Part of a machine's rear wall, with a control cabinet standing behind its left half. It closes one opening in a frame of slotted aluminium profiles.

- Opening 585 wide x 630 mm high; the datum is its lower left corner, seen from inside the machine.
- The profiles all round have slots 8.2 mm wide and 15 mm deep. A rubber strip wedges the panel in them.
- Connectors lie in the slots at all four corners.
- A cable grommet for a 64 mm hole passes at x 100, y 302. 400 V motor cables run through it.
- An M16 bulkhead air coupling with a lock nut sits at x 330, y 205.
- It is a guard: no hand may get through. Nobody needs to see through it.
- Indoors, 10 to 40 °C.
- 40 a year.

Since nobody looks through it, the panel needn't be clear. I take 4 mm sheet of 5052-H32: stiff enough to carry the air coupling, and 4.2 kg, where steel would weigh over 12 kg. It fills half of the 8.2 mm slot and leaves the rest to the rubber strip.

The outline is 611 x 656 mm. That puts 13 mm into each slot and leaves 2 mm to its floor, while 30 °C lengthens the sheet by under 0.5 mm. Each corner is cut off by 26 x 26 mm, so the edge passes just through the opening's corner and clears the connectors.

All three holes, 64, 16.5 and 6.6 mm, are cut in the same laser run as the outline, so no tool is needed for 40 panels. Paint finishes it.

The air coupling's hole is cut 16.5 mm. Its M16 thread measures up to 15.97 mm, and paint takes 0.1 mm or more off the hole, so a 16 mm hole would end at 15.9 mm or less and keep the coupling out. At 16.5 mm, even paint that takes 0.2 mm off the hole leaves 0.3 mm of play.

The panel also needs an earth of its own. The rubber strip insulates it, so a chafed motor cable could make it live. The 6.6 mm hole at x 545, y 40 is for an M6 screw and an earth lead to the frame. On the inside, a spot 20 mm across is masked round it and stays bare of paint, for the lead's ring terminal to touch metal.

CAD program (build123d, mm):

```python
"""Right back panel."""

from build123d import *

BIG, SMALL = 50, 36
SINGLE, DOUBLE, LIGHT = (BIG, 1), (BIG, 2), (SMALL, 1)  # side, number of cores
SLOT = 8.2
CHAMBER = {BIG: (11, 10, 15), SMALL: (8, 6.5, 10.2)}  # half width, depth of the widest part, full depth
CAP = 3
PANE, PANE_PLAY, GASKET_PLAY = 4, 2, 0.3  # thickness; room at each slot's floor, which lets the longest pane grow 3 mm a metre; the gasket's room
WIDE_GASKET, THIN_GASKET = 11, 2.5  # what shows beside the profile
LENGTH, DEPTH, REAR_Y, HOOD_TOP = 2000, 980, 1250, 2012
FRONT, BACK = BIG / 2, DEPTH - BIG / 2  # middle planes of the long walls
POST_FOOT, PORTAL_FOOT, SILL_LOW = 60, 45, 65
SILL_TOP, SILL_Z = SILL_LOW + BIG, SILL_LOW + BIG / 2
WAIST_LOW = 745
WAIST_TOP = WAIST_LOW + 2 * BIG
MID_POST_X, PANEL_POST_X, PORTAL_X = 475, 1135, 1685
PORTAL_L, PORTAL_R, PORTAL_TOP = PORTAL_X - BIG / 2, PORTAL_X + BIG / 2, 1055
BEAM_LOW = 890
BEAM_TOP = BEAM_LOW + 2 * BIG
END_X = LENGTH - BIG / 2
SPAN = DEPTH - 2 * BIG
LOWER_BARS = (197, 588, 895)
STUB_L = 220
HALF = SMALL / 2
ROOF_LOW = HOOD_TOP - SMALL
LEFT_X, HOOD_MID_X, DIVIDE_X, MAST_X = BIG / 2, 785, 1098, 997
HOOD_SPAN = BACK - FRONT - SMALL
DIVIDE_Z, DOOR_SILL_Z, WINDOW_SILL_Z, REAR_RAIL_Z, REAR_DOOR_LOW = 1262, 806, 871, 871, 1028
DOOR_GAP = 3
FRONT_DOOR = (PORTAL_X - DIVIDE_X - SMALL - 2 * DOOR_GAP, ROOF_LOW - DOOR_SILL_Z - HALF - 2 * DOOR_GAP)  # width, height
END_DOOR = (HOOD_SPAN - 2 * DOOR_GAP, ROOF_LOW - WAIST_TOP - 2 * DOOR_GAP)
REAR_DOOR = (END_X - DIVIDE_X - SMALL - 2 * DOOR_GAP, ROOF_LOW - REAR_DOOR_LOW - DOOR_GAP)
UNLOADING_DOOR = (SPAN - SMALL - 2 * DOOR_GAP, WAIST_LOW - SILL_TOP - 2 * DOOR_GAP)
PANEL = (PORTAL_L - PANEL_POST_X - BIG - 2 * DOOR_GAP, WAIST_LOW - SILL_TOP - 2 * DOOR_GAP)
AIR_INLET_AT, AIR_INLET_D = (830, 320), 16.5  # room for paint round the M16 thread
PANEL_EARTH_AT, PANEL_EARTH_D = (1045, 155), 6.6  # for an M6 screw; on the inside, a spot 20 mm across stays bare of paint round it
CABLE_PORTS, PORT_Z, PORT_D = (155, 365, 600), 417, 64
SPACER_H = 33
GUIDE_TOP = 250
MOTOR_POST_TOP = 960
SENSOR_POST_H = 165
SHORT_POST_H = 130  # it stays under the parting clamp's guide shaft
FOOT_PLATE_T = 20
X, Y, Z = Vector(1, 0, 0), Vector(0, 1, 0), Vector(0, 0, 1)
DOWN = (Align.CENTER, Align.CENTER, Align.MAX)
CUT = Mode.SUBTRACT


def at(x=0, y=0, z=0, up=Z, side=None):
    """A place whose own z points along up, and whose own x along side."""
    return Plane((x, y, z), side or (Y if abs(up.X) > 0.9 else X), up).location


def hole(places, d, depth):
    with Locations(*places):
        Cylinder(d / 2, depth, align=DOWN, mode=CUT)


def rounded(corners, plane=Plane.XY):
    """A sketch through corners (x, y, radius)."""
    with BuildSketch() as outline:
        Polygon(*[c[:2] for c in corners], align=None)
        for x, y, r in corners:
            if r:
                fillet(outline.vertices().sort_by_distance((x, y, 0))[0], r)
    return plane * outline.sketch


def slab(corners, z0, z1, mode=Mode.ADD):
    extrude(rounded(corners, Plane.XY.offset(z0)), z1 - z0, dir=Z, mode=mode)


BOTH_BORED, START_BORED, END_BORED, SAWN = ("bored", "bored"), ("bored", None), (None, "bored"), (None, None)
FOOTED, STANDING = ("tapped", "bored"), ("tapped", None)
MEMBERS = {  # section, length, the work on its two ends
    "Corner post": (DOUBLE, WAIST_LOW - POST_FOOT, FOOTED),
    "Middle post": (SINGLE, WAIST_LOW - POST_FOOT, FOOTED),
    "Panel post": (DOUBLE, WAIST_LOW - SILL_TOP, BOTH_BORED),
    "Portal post": (SINGLE, PORTAL_TOP - PORTAL_FOOT, STANDING),
    "Table post": (DOUBLE, BEAM_LOW - POST_FOOT, FOOTED),
    "Short sill": (SINGLE, MID_POST_X - BIG / 2 - 2 * BIG, BOTH_BORED),
    "Long sill": (SINGLE, PORTAL_L - MID_POST_X - BIG / 2, BOTH_BORED),
    "Table sill": (DOUBLE, LENGTH - 2 * BIG - PORTAL_R, BOTH_BORED),
    "Waist rail": (DOUBLE, PORTAL_L - CAP, END_BORED),
    "Table rail": (DOUBLE, LENGTH - PORTAL_R - CAP, START_BORED),
    "Cross bar": (SINGLE, SPAN, BOTH_BORED),
    "Cross beam": (DOUBLE, SPAN, BOTH_BORED),
    "Stub bar": (SINGLE, STUB_L, START_BORED),
    "Door jamb": (LIGHT, WAIST_LOW - SILL_TOP, BOTH_BORED),
    "Lift column": (SINGLE, PORTAL_TOP - BIG - SILL_TOP, BOTH_BORED),
    "Short lift column": (SINGLE, PORTAL_TOP - BIG - SILL_TOP - SPACER_H - FOOT_PLATE_T, FOOTED),
    "Lift post": (SINGLE, WAIST_TOP - BIG - SILL_TOP, BOTH_BORED),
    "Guide post": (SINGLE, GUIDE_TOP - SILL_TOP, START_BORED),
    "Stack guide": (DOUBLE, LOWER_BARS[1] - LOWER_BARS[0] - BIG, BOTH_BORED),
    "Motor post": (SINGLE, MOTOR_POST_TOP - WAIST_TOP, START_BORED),
    "Sensor post": (LIGHT, SENSOR_POST_H, START_BORED),
    "Short sensor post": (LIGHT, SHORT_POST_H, START_BORED),
    "Work sensor post": (LIGHT, SENSOR_POST_H, STANDING),
    "Hood post": (LIGHT, HOOD_TOP - WAIST_TOP, START_BORED),
    "Long hood rail": (LIGHT, HOOD_MID_X - LEFT_X - SMALL, BOTH_BORED),
    "Short hood rail": (LIGHT, DIVIDE_X - HOOD_MID_X - SMALL, BOTH_BORED),
    "Hood cross rail": (LIGHT, HOOD_SPAN, BOTH_BORED),
    "Mast": (SINGLE, HOOD_TOP - DIVIDE_Z + HALF, SAWN),
    "Mast tie": (LIGHT, DIVIDE_X - HALF - MAST_X - BIG / 2, BOTH_BORED),
    "Filler post": (LIGHT, DIVIDE_Z - HALF - WAIST_TOP - CAP, END_BORED),
    "Latch post": (LIGHT, ROOF_LOW - DOOR_SILL_Z - HALF, BOTH_BORED),
    "Hinge post": (LIGHT, HOOD_TOP - DOOR_SILL_Z - HALF, START_BORED),
    "Window post": (LIGHT, HOOD_TOP - WINDOW_SILL_Z - HALF, START_BORED),
    "Doorway rail": (LIGHT, PORTAL_X - DIVIDE_X - SMALL, BOTH_BORED),
    "Window rail": (LIGHT, END_X - PORTAL_X - SMALL, BOTH_BORED),
    "Corner stub": (LIGHT, SMALL - CAP, END_BORED),
    "Roof stub": (LIGHT, SMALL - CAP + FRONT - HALF, END_BORED),
    "Roof rail": (LIGHT, BACK - HALF, BOTH_BORED),
    "End roof rail": (LIGHT, REAR_Y - HALF, BOTH_BORED),
    "Annex roof rail": (LIGHT, REAR_Y - BACK - SMALL, BOTH_BORED),
    "Annex sill": (LIGHT, REAR_Y - HALF - DEPTH, BOTH_BORED),
    "Rear rail": (LIGHT, END_X - DIVIDE_X - SMALL, BOTH_BORED),
    "Rear post": (LIGHT, HOOD_TOP - POST_FOOT, STANDING),
    "Front door stile": (LIGHT, FRONT_DOOR[1], SAWN),
    "Front door rail": (LIGHT, FRONT_DOOR[0] - 2 * SMALL, BOTH_BORED),
    "End door stile": (LIGHT, END_DOOR[1], SAWN),
    "End door rail": (LIGHT, END_DOOR[0] - 2 * SMALL, BOTH_BORED),
    "Rear door stile": (LIGHT, REAR_DOOR[1], SAWN),
    "Rear door rail": (LIGHT, REAR_DOOR[0] - 2 * SMALL, BOTH_BORED),
    "Unloading door stile": (LIGHT, UNLOADING_DOOR[1], SAWN),
    "Unloading door rail": (LIGHT, UNLOADING_DOOR[0] - 2 * SMALL, BOTH_BORED),
    "Panel stile": (LIGHT, PANEL[1], SAWN),
    "Panel rail": (LIGHT, PANEL[0] - 2 * SMALL, BOTH_BORED),
}
LONG = {name: length for name, (_, length, _) in MEMBERS.items()}
LOWER, UPPER, ON_WAIST = (BIG, BIG, WIDE_GASKET), (SMALL, SMALL, THIN_GASKET), (SMALL, BIG, THIN_GASKET)  # profile round it and under it, gasket that shows
OPENINGS = {  # width, height, kind
    "Stack window": (LONG["Short sill"], LONG["Panel post"], LOWER),
    "Drive window": (PANEL_POST_X - BIG - MID_POST_X - BIG / 2, LONG["Panel post"], LOWER),
    "Lift window": (PANEL[0] + 2 * DOOR_GAP, LONG["Panel post"], LOWER),
    "Table window": (LONG["Table sill"], BEAM_LOW - SILL_LOW - 2 * BIG, LOWER),
    "End window": (SPAN, BEAM_LOW - SILL_LOW - 2 * BIG, LOWER),
    "Wide hood pane": (LONG["Long hood rail"], ROOF_LOW - WAIST_TOP, ON_WAIST),
    "Narrow hood pane": (LONG["Short hood rail"], ROOF_LOW - WAIST_TOP, ON_WAIST),
    "Dividing pane": (HOOD_SPAN, ROOF_LOW - DIVIDE_Z - HALF, UPPER),
    "Robot window": (LONG["Window rail"], ROOF_LOW - WINDOW_SILL_Z - HALF, UPPER),
    "End pane": (LONG["End roof rail"], ROOF_LOW - BEAM_TOP, ON_WAIST),
    "Upper annex pane": (LONG["Annex roof rail"], ROOF_LOW - WAIST_TOP - SMALL, UPPER),
    "Lower annex pane": (LONG["Annex sill"], REAR_RAIL_Z - SILL_Z - SMALL, UPPER),
    "Left annex pane": (LONG["Annex sill"], WAIST_TOP - SILL_Z - HALF, UPPER),
    "Rear pane": (LONG["Rear rail"], REAR_RAIL_Z - SILL_Z - SMALL, UPPER),
    "Front door pane": (LONG["Front door rail"], FRONT_DOOR[1] - 2 * SMALL, UPPER),
    "End door pane": (LONG["End door rail"], END_DOOR[1] - 2 * SMALL, UPPER),
    "Rear door pane": (LONG["Rear door rail"], REAR_DOOR[1] - 2 * SMALL, UPPER),
    "Unloading door pane": (LONG["Unloading door rail"], UNLOADING_DOOR[1] - 2 * SMALL, UPPER),
    "Panel pane": (LONG["Panel rail"], PANEL[1] - 2 * SMALL, UPPER),
}
END_PANE_STEP = (DEPTH + 4, REAR_RAIL_Z + HALF - BEAM_TOP)


def pane_outline(name, play):
    """It ends so far short of the slots' floors, and of any face that it meets; its corners are cut off to clear the connectors."""
    width, height, (round_it, under, _) = OPENINGS[name]
    (b, low, deep), off = (CHAMBER[side][2] - play for side in (round_it, under, BIG)), play - GASKET_PLAY
    left = [(b, height + b, 0), (-b, height - b, 0), (-b, b, 0), (b, -low, 0)]
    if name == "End window":  # notched at the barrels in the table's posts
        left[1:2] = [(off, height + off, 0), (off, height - 36, 4), (-b, height - 36 - b, 0)]
    right = [(width - x, y, r) for x, y, r in left[::-1]]
    if name == "Lower annex pane":  # it starts in the table's post
        left[1:3] = [(-deep, height - deep, 0), (-deep, deep, 0)]
    elif name == "Left annex pane":  # it starts against the back wall
        left = [(0, height + b, 0), (0, -low, 0)]
    elif name == "End pane":  # a tongue stands in the end beam's slot, and behind the table it steps down into the annex's rail
        x, y = END_PANE_STEP
        left[2:] = [(-b, off, 0), (BIG + 4, off, 4), (BIG + 4 + low, -low, 0), (DEPTH - BIG - 4 - low, -low, 0), (DEPTH - BIG - 4, off, 4), (x, off, 4), (x, y - b, 0)]
        right[:2] = [(width - b, y - b, 0), (width + b, y + b, 0)]
    return left + right


def make_pane(name, ports=()):
    """A pane for the opening of that name; the origin is the opening's corner, z = 0 the slot's middle."""
    with BuildPart() as part:
        slab(pane_outline(name, PANE_PLAY), -SLOT / 2, PANE - SLOT / 2)
        if ports:
            hole([at(x, PORT_Z - SILL_TOP) for x in ports], PORT_D, SLOT)
    return part.part


left = MID_POST_X + BIG / 2
with BuildPart() as part:
    add(make_pane("Drive window", [CABLE_PORTS[2] - left]))
    hole([at(AIR_INLET_AT[0] - left, AIR_INLET_AT[1] - SILL_TOP)], AIR_INLET_D, SLOT)
    hole([at(PANEL_EARTH_AT[0] - left, PANEL_EARTH_AT[1] - SILL_TOP)], PANEL_EARTH_D, SLOT)

result = part.part
```
